A 22 L spray tank that also carries the drone's battery. Datum: middle of its supports' top, z = 0, nose toward -x.

- Supports: M6 screws from below at (±135, ±203.6).
- Legs, 22 mm thick, run from (±294, ±204, -14) to (±186, ±95, 235). The hub's floor is at z = 250, 202 mm in radius.
- Battery: 240 x 176 x 84 mm, 7.2 kg, slid in from the tail; its tray has M5 screws at (±104, ±68). A strap, 25 mm wide and 1.5 mm thick, runs lengthwise round both and passes under the tray.
- Filling by a 60 mm lance, from above, clear of the hub; vented screw cap for a 100 mm neck.
- Outlet: lowest point, at (0, 0), 32 mm thread. Both threads have 6 mm pitch.
- M3 screws below: pump (-190 ±32, -10 ±20), radar (192, ±40). On top: flow meter (-20, 134), (20, 158); plug (4, -146), (22, -146).
- In the sides: four spare M5 inserts, blanked by screws, at (±74, ±214, 34).
- Sun and spray chemicals. 150 a year; no hardened moulds.

At 150 a year, a closed 22 L shell with a deep bay suits rotational moulding: the mould is cheap and the tank has no seam to leak. HDPE stands the chemicals, in a grade for sunlight. The wall is 3 mm, with 14 mm radii on the main corners so that powder covers them evenly.

The body is 448 mm wide and fits between the front and rear legs. A snout carries the neck to x = -302, outside the hub's 202 mm radius, and its opening is 80 mm. The battery bay has its floor at z = 108 and is open at the tail. The tank holds 23.4 L to the brim.

The middle of the floor slopes into a sump over the outlet. Round it the floor is flat, so a film of liquid stays until the tank is tipped. Shallow grooves in the sides run on underneath as ribs inside.

Threads in HDPE would strip, so pockets for heat-set inserts are moulded in. Both coarse outside threads are moulded too, by split rings. Only the two openings are cut afterwards.

The model, in FreeCAD:

```python
"""Tank."""

import math
import FreeCAD as App
import Part
from FreeCAD import Vector

ARM_Z = 590
PLATE_T, ROOT_H = 2, 60
LEG_D = 22
LEG_SOCKET = (36, 44, 30)
FOOT, SHOULDER, RAIL_Z = (415, 326, LEG_D / 2), (186, 95, ARM_Z - ROOT_H / 2 - PLATE_T - LEG_SOCKET[2] / 2), 293
RAIL_Y = FOOT[1] + (SHOULDER[1] - FOOT[1]) * (RAIL_Z - FOOT[2]) / (SHOULDER[2] - FOOT[2])
TANK_R = 14
TANK_WALL = 3
TANK_BLEND = 5
TANK_MAIN = [(168, 210, 14), (238, 152, 14), (-150, 210, 14), (-232, 88, 14), (158, 174, 122), (218, 108, 122), (-140, 174, 122), (-220, 80, 122)]
TANK_HUMP = [(-40, 187, 70), (40, 187, 70), (-36, 166, 134), (36, 166, 134)]
TANK_SNOUT = [(-210, 62, 26), (-210, 62, 134), (-322, 52, 134), (-356, 22, 134), (-322, 52, 104), (-356, 22, 110)]
TANK_SUMP = [(-130, 150, 22), (130, 150, 22), (-22, 22, -24), (22, 22, -24)]
TANK_BAY = [(-150, 90, 118), (300, 90, 118), (-180, 122, 180), (300, 122, 180)]
TANK_TROUGH = [(x, 12, z) for x in (-118, 118) for z in (114, 130)]
BAY_R, BAY_RIM, BAY_Z, HUMP_Z, GROOVE_X, GROOVE_DEPTH, STUD_Z = 10, 8, 108, 148, 74, 4, 32
NECK_X, NECK_D, NECK_Z, OUTLET_D, OUTLET_Z = -302, 100, (148, 178), 32, (-38, -62)
NECK_RIM = 7
FILLER_HOLE = 80
OUTLET_HOLE = 14
NECK_PITCH = 6
NECK_THREAD = (-20, 1.75)
OUTLET_THREAD = (-18.5, 1.5)
INSERTS = {6: (8, 14.5), 5: (6.4, 11.5), 3: (4, 8)}  # diameter and depth of the pockets for heat-set inserts
INSERT_FLANGES = {6: (12, 1.5), 5: (10, 1.3)}
RAIL_SCREWS, TRAY_SCREWS = (-135, 135), [(x, y) for x in (-104, 104) for y in (-68, 68)]
PUMP_AT, PUMP_FEET, METER_AT, RADAR_AT, MAINS_AT = (-190, -10), (64, 40), (0, 146), (192, 0), (-2, -160)


def pos(x, y, z=0):
    return App.Placement(Vector(x, y, z), App.Rotation())


def rot(axis, angle):
    return App.Placement(Vector(0, 0, 0), App.Rotation(axis, angle))


def placed(shape, placement):
    return shape.transformed(placement.toMatrix())


def convex_polyhedron(points):
    """The convex solid on the points, with one face for each of its planes."""
    faces, seen = [], set()
    for a in points:
        for b in points:
            for c in points:
                normal = (b - a).cross(c - a)
                if normal.Length < 1e-6:
                    continue
                normal.normalize()
                heights = [(p - a).dot(normal) for p in points]
                if max(heights) > 1e-6:
                    continue
                on_plane = frozenset(i for i, h in enumerate(heights) if h > -1e-6)
                if on_plane in seen:
                    continue
                seen.add(on_plane)
                corners = [points[i] for i in sorted(on_plane)]
                centre = Vector(0, 0, 0)
                for p in corners:
                    centre = centre + p
                centre = centre * (1.0 / len(corners))
                u = corners[0] - centre
                u.normalize()
                v = normal.cross(u)
                corners.sort(key=lambda p: math.atan2((p - centre).dot(v), (p - centre).dot(u)))
                faces.append(Part.Face(Part.makePolygon(corners + corners[:1])))
    return Part.Solid(Part.Shell(faces))


def pebble(corners, radius):
    """The faceted solid on corners (x, half width, z), grown by radius so that its edges are round."""
    solid = convex_polyhedron([Vector(x, side * y, z) for x, y, z in corners for side in (1, -1)])
    grown = solid.makeOffsetShape(radius, 1e-4, join=0)
    return Part.Solid(grown.Shells[0])


def real_edges(shape):
    return [e for e in shape.Edges if not e.Degenerated]


def fillet_new(shape, before, tool, radius):
    """Round the edges where the surfaces of before and tool meet."""
    old = Part.Compound(real_edges(before) + real_edges(tool))
    edges = []
    for e in real_edges(shape):
        middle = e.valueAt((e.FirstParameter + e.LastParameter) / 2)
        if Part.Vertex(middle).distToShape(old)[0] > 1e-3:
            edges.append(e)
    return shape.makeFillet(radius, edges)


SIDE_LEAN = math.degrees(math.atan2(TANK_MAIN[0][1] - TANK_MAIN[4][1], TANK_MAIN[4][2] - TANK_MAIN[0][2]))
X_AXIS, Z_AXIS = Vector(1, 0, 0), Vector(0, 0, 1)
UPSIDE_DOWN = rot(X_AXIS, 180)
SIDE_WALL = [rot(Z_AXIS, turn) * pos(0, -TANK_MAIN[0][1], TANK_MAIN[0][2]) * rot(X_AXIS, 90 - SIDE_LEAN) * pos(0, 0, TANK_R) for turn in (0, 180)]  # z outward, y up the wall
STUDS = [wall * pos(x, STUD_Z - TANK_R, -GROOVE_DEPTH) for wall in SIDE_WALL for x in (-GROOVE_X, GROOVE_X)]
RAIL_SEATS = [pos(x, y, 0) * UPSIDE_DOWN for y in (-RAIL_Y, RAIL_Y) for x in RAIL_SCREWS]
TRAY_SEATS = [pos(x, y, BAY_Z) for x, y in TRAY_SCREWS]
PUMP, RADAR = (pos(*at) * rot(Z_AXIS, 90) * UPSIDE_DOWN for at in (PUMP_AT, RADAR_AT))
MAINS, METER = pos(*MAINS_AT, HUMP_Z), pos(*METER_AT, HUMP_Z)
PUMP_HOLES = [(x * PUMP_FEET[1] / 2, y * PUMP_FEET[0] / 2) for x in (-1, 1) for y in (-1, 1)]
LUG_HOLES, RADAR_HOLES, MAINS_HOLES = [(-20, -12), (20, 12)], [(-40, 0), (40, 0)], [(6, 14), (24, 14)]
FOOT_SEATS = [unit * pos(*p) for unit, holes in ((PUMP, PUMP_HOLES), (METER, LUG_HOLES), (RADAR, RADAR_HOLES)) for p in holes]
MAINS_SEATS = [MAINS * pos(*p) for p in MAINS_HOLES]
SMALL_SEATS = FOOT_SEATS + MAINS_SEATS


def groove_section(inset):
    """A shallow groove across x, its floor GROOVE_DEPTH under z = 0."""
    grow = inset * 0.27
    return [(-15 - grow, -GROOVE_DEPTH - inset), (15 + grow, -GROOVE_DEPTH - inset), (36 + grow, 8 - inset), (-36 - grow, 8 - inset)]


def coarse_thread(d, start, turns):
    """The ridge of a moulded right-hand thread on a neck of diameter d."""
    helix = Part.Wire(Part.makeHelix(NECK_PITCH, NECK_PITCH * turns, d / 2).Edges)
    section = [(-0.5, -1.8), (1.8, -0.6), (1.8, 0.6), (-0.5, 1.8)]
    points = [Vector(d / 2 + r, 0, z) for r, z in section]
    ridge = helix.makePipeShell([Part.makePolygon(points + points[:1])], True, True)
    return ridge.translated(Vector(0, 0, start))


def insert_pocket(d, inset):
    """The room that the insert for that thread takes, down from z = 0, or the boss that it raises inside the tank."""
    r, depth, corner = INSERTS[d][0] / 2 + inset, INSERTS[d][1] + inset, 1.5 + inset
    foot = 2.8 if d in INSERT_FLANGES else 2
    if inset:
        mouth = [(r + foot, 1), (r + foot, 1 - inset), (r, 1 - foot - inset)]
    elif d in INSERT_FLANGES:
        flange_d, flange_t = INSERT_FLANGES[d]
        mouth = [(flange_d / 2, 1), (flange_d / 2, -flange_t), (r, -flange_t)]
    else:
        mouth = [(r, 1)]
    section = [(r - corner, -depth), (0, -depth), (0, 1)] + mouth + [(r, corner - depth)]
    points = [Vector(x, 0, z) for x, z in section]
    reach = corner * math.sqrt(0.5)
    middle = Vector(r - corner + reach, 0, corner - depth - reach)
    arc = Part.Arc(points[-1], middle, points[0]).toShape()
    profile = Part.Wire(Part.makePolygon(points).Edges + [arc])
    return Part.Face(profile).revolve(Vector(0, 0, 0), Z_AXIS, 360)


def tank_form(inset):
    """The tank's skin as a solid, or what lies inset inside it."""
    r = TANK_R - inset
    form = pebble(TANK_MAIN, r)
    for corners in (TANK_SNOUT, TANK_HUMP):
        lump = pebble(corners, r)
        form = fillet_new(form.fuse(lump), form, lump, TANK_BLEND + inset)
    bay = pebble(TANK_BAY, BAY_R + inset)
    form = fillet_new(form.cut(bay), form, bay, BAY_RIM - inset)
    form = form.cut(pebble(TANK_TROUGH, BAY_R + inset))  # room for the strap
    for wall, length in ((SIDE_WALL[0], 160), (SIDE_WALL[1], 160), (UPSIDE_DOWN, 240)):  # the grooves run on underneath, as ribs
        for groove_x in (-GROOVE_X, GROOVE_X):
            points = [Vector(groove_x + x, -length, z) for x, z in groove_section(inset)]
            groove = Part.Face(Part.makePolygon(points + points[:1])).extrude(Vector(0, 2 * length, 0))
            form = form.cut(placed(groove, wall))
    form = form.fuse(pebble(TANK_SUMP, r))
    neck = Part.makeCylinder(NECK_D / 2 - inset, NECK_Z[1] - NECK_Z[0] + 10, Vector(NECK_X, 0, NECK_Z[0] - 10 - inset))
    form = fillet_new(form.fuse(neck), form, neck, 2 + inset)
    outlet = Part.makeCylinder(OUTLET_D / 2 - inset, 36, Vector(0, 0, OUTLET_Z[1] + inset))
    form = fillet_new(form.fuse(outlet), form, outlet, 2 + inset)
    rims = sorted(real_edges(form), key=lambda e: e.CenterOfMass.z)
    form = form.makeFillet(NECK_RIM - inset, [rims[0], rims[-1]])
    if not inset:
        form = form.fuse(placed(coarse_thread(NECK_D, *NECK_THREAD), pos(NECK_X, 0, NECK_Z[1])))
        form = form.fuse(placed(coarse_thread(OUTLET_D, *OUTLET_THREAD), pos(0, 0, OUTLET_Z[1]) * UPSIDE_DOWN))
    for seats, d in ((RAIL_SEATS, 6), (STUDS + TRAY_SEATS, 5), (SMALL_SEATS, 3)):
        pocket = insert_pocket(d, inset)
        form = form.cut([placed(pocket, seat) for seat in seats])
    return form


# 23 L to the brim, in a grade that bears sunlight
tank = tank_form(0).cut(tank_form(TANK_WALL))
tank = tank.cut(Part.makeCylinder(FILLER_HOLE / 2, 2 * TANK_WALL, Vector(NECK_X, 0, NECK_Z[1] - 2 * TANK_WALL)))
tank = tank.cut(Part.makeCylinder(OUTLET_HOLE / 2, 2 * TANK_WALL, Vector(0, 0, OUTLET_Z[1])))

result = tank
Part.show(result)
```
